Two of these, one on each side of a ball, throw it at 3 m/s in a serving robot. That makes 400 a year.

Datum: the roller's axis and the plane of the ball's centre, mm.
- The ball is 40 across and passes with its centre 39 from the axis. It must be centred in height and squeezed by 0.5 to 1 a side.
- Rubber rings, 30 bore and 5 thick, give the grip. They must stay on at 2,500 rpm.
- The motor shaft is 4 across with a flat 0.5 deep. It carries at most 0.08 N m.
- A ball gate 5 thick turns in the centre plane and comes within 6.6 of the axis.
- The pocket round the roller is 44 across, and the ball duct's window is 32 high.

Everything is round about one axis, so the roller is turned from aluminium bar. Grooves and bore are cut in one chucking, which keeps the rings true to the shaft.

Two rings, 15 mm apart, form a vee that centres the ball. They sit in grooves 32 mm across, which stretches them by 7% and makes them grip. Stretched, a ring thins from 5 to 4.87 mm. Its centre line then lies 21.89 mm from the ball's centre; less its 2.44 mm radius, that leaves 19.45 mm, so the ball is squeezed by 0.55 mm, just above the least allowed, 0.5 mm. That is too close: rings of this size vary by 0.13 mm in thickness, and a thin one squeezes by only 0.42 mm. The grooves must grow from 32 to 32.5 mm across, which gives 0.75 mm, and 0.63 to 0.87 mm with thin and thick rings. With rings the roller is 41.7 mm across, 1.1 mm clear in its pocket; with the larger grooves it is 42.2 mm across, 0.9 mm clear.

Between the grooves a waist, 11 mm across and 7 mm wide, lets the gate pass with 1 mm on every side. The M3 set screw sits in this waist and bears on the shaft's flat. A 4 mm screw ends flush, so it clears the gate too. The body is 23 mm long.

The part in build123d (millimetres):

```python
"""Toss roller."""

import math
from collections import namedtuple
from functools import cache
from build123d import *

ROLLER_W = 23
ROLLER_WAIST = (11, 7)
TYRE = (30, 5)
TYRE_PITCH = 15
TYRE_SEAT = 32  # stretches the rings by 7%, so that they grip their grooves and squeeze the ball by 0.55 a side


def sin(a):
    return math.sin(math.radians(a))


def cos(a):
    return math.cos(math.radians(a))


def outline(corners):
    """A closed wire through corners (u, v) or (u, v, radius)."""
    spots, runs = [Vector(*c[:2]) for c in corners], []
    for k, corner in enumerate(corners):
        here, radius = spots[k], corner[2] if len(corner) > 2 else 0
        back, on = (spots[k - 1] - here).normalized(), (spots[(k + 1) % len(spots)] - here).normalized()
        half = back.get_angle(on) / 2
        leg = radius * cos(half) / sin(half)
        runs.append([here + back * leg, here + (back + on).normalized() * (radius / sin(half) - radius), here + on * leg] if radius > 0 else [here])
    edges = []
    for run, following in zip(runs, runs[1:] + runs[:1]):
        if len(run) == 3:
            edges.append(Edge.make_three_point_arc(*run))
        if (following[0] - run[-1]).length > 1e-6:
            edges.append(Edge.make_line(run[-1], following[0]))
    return Wire(edges)


def across(axis, at=0):
    """The plane square to an axis; its coordinates are the other two, in their order."""
    return {"x": Plane.YZ.offset(at), "y": Plane.XZ.offset(-at), "z": Plane.XY.offset(at)}[axis]


def figure(corners, axis="z", at=0):
    return across(axis, at) * Face(outline(corners))


def half_section(profile):
    """The face to revolve about z, from corners (diameter, z) or (diameter, z, radius)."""
    return figure([(d / 2, *rest) for d, *rest in profile], "y")


def cut(*solids):
    add(solids, mode=Mode.SUBTRACT)


LEFT = (-1, 0, 0)
PITCH = {3: 0.5, 4: 0.7, 5: 0.8, 6: 1, 10: 1.5, 12: 1.75}
DRILL_POINT = 0.3  # of the diameter, at 118 degrees
Drilling = namedtuple("Drilling", "at way d depth kind through head sunk", defaults=(True, 0, 0))


def tapped(m, points, way, depth, through=False):
    return [Drilling(Vector(p), Vector(way), m, depth, "tap", through) for p in points]


def core_of(hole):
    """Diameter and full depth of the drill, which may go before a tap or a reamer."""
    if hole.kind == "tap":
        return round(hole.d - PITCH[hole.d] + 0.01, 1), hole.depth + (0 if hole.through else 3 * PITCH[hole.d])
    if hole.kind == "ream":
        return round(hole.d - 0.2, 1), hole.depth + (0 if hole.through else 0.6)
    return hole.d, hole.depth


def drill(holes):
    """Cuts the holes into the piece that is being built."""
    tools = []
    for hole in holes:
        profile = [(0, 0), (hole.head, 0), (hole.head, hole.sunk), (hole.d, hole.sunk)] if hole.sunk else [(0, 0), (hole.d, 0)]
        profile.append((hole.d, hole.depth))
        if hole.through:
            profile.append((0, hole.depth))
        else:
            d, depth = core_of(hole)
            profile += [(d, hole.depth), (d, depth), (0, depth + DRILL_POINT * d)]
        tools.append(Plane(hole.at, z_dir=hole.way) * Solid.revolve(half_section(profile), 360, Axis.Z))
    cut(*tools)


def turned(profile, holes=()):
    with BuildPart() as piece:
        revolve(half_section(profile), Axis.Z)
        if holes:
            drill(holes)
    return piece.part


ROLLER_D, ROLLER_BORE = TYRE_SEAT + 4, 4
ROLLER_GROOVES = [(TYRE_SEAT, -TYRE_PITCH / 2, TYRE[1]), (ROLLER_WAIST[0], 0, ROLLER_WAIST[1]), (TYRE_SEAT, TYRE_PITCH / 2, TYRE[1])]  # diameter, middle, width
ROLLER_PROFILE = [
    (ROLLER_BORE + 0.02, -ROLLER_W / 2), (ROLLER_D, -ROLLER_W / 2),
    *[corner for d, z, width in ROLLER_GROOVES for corner in ((ROLLER_D, z - width / 2), (d, z - width / 2), (d, z + width / 2), (ROLLER_D, z + width / 2))],
    (ROLLER_D, ROLLER_W / 2), (ROLLER_BORE + 0.02, ROLLER_W / 2),
]
ROLLER_HOLES = tapped(3, [(ROLLER_WAIST[0] / 2, 0, 0)], LEFT, (ROLLER_WAIST[0] - ROLLER_BORE) / 2 + 0.7, True)


@cache
def make_toss_roller():
    """Two rubber rings make a vee that centres the ball; the gate wheel runs in the waist between them."""
    return turned(ROLLER_PROFILE, ROLLER_HOLES)


result = make_toss_roller()
```
